- Needed: 20,000 a year, to hold a ball bearing's outer ring in a servo motor's front flange against 150 N pushing it out rearwards.
- Datum: rear face of the outer ring, and shaft axis.
- Bearing: outer ring 47 across; inner ring, 28.6 across, turns.
- Flange: four M3 threads on a 55 circle, every 90°, in bosses that end 0.2 in front of the datum.
- Shaft: a collar 26 across turns just behind the bearing.
- Rotor: 45.2 across and already on the shaft when this piece is fastened, so tools must pass outside it.
- Winding: starts 3.7 behind the datum. Housing bore: 74.
- Runs at about 100 °C, inside the sealed motor.

A flat ring does this job. The outer ring stands 0.2 mm proud of the bosses, so a plate pulled down on four screws always bears on the bearing first. I stamp it from 1.52 mm galvanised sheet, which needs no later plating.

The 41 mm bore laps the outer ring by 3 mm all round and stays 6 mm clear of the inner ring. At 63 mm outside there is 2.3 mm of metal beyond the 3.4 mm screw holes, and 5.5 mm to the housing bore.

Low button heads, 1.65 high, end 3.2 mm behind the bearing, half a millimetre short of the winding. On the 55 circle they also clear the rotor by 2 mm, so a driver reaches them. Each screw carries about 38 N of the push, besides its own clamping load.

The part in CadQuery (millimetres):

```python
"""Bearing retainer."""

import cadquery as cq

RETAINER_OD = 63
RETAINER_BORE = 41
RETAINER_T = 1.52
RETAINER_PCD = 55
RETAINER_CLEAR = 3.4

retainer = (
    cq.Workplane("XY")
    .circle(RETAINER_OD / 2)
    .circle(RETAINER_BORE / 2)
    .extrude(RETAINER_T)
    .faces(">Z")
    .workplane(origin=(0, 0, RETAINER_T))
    .polarArray(RETAINER_PCD / 2, 45, 360, 4)
    .hole(RETAINER_CLEAR)
)

result = retainer
```
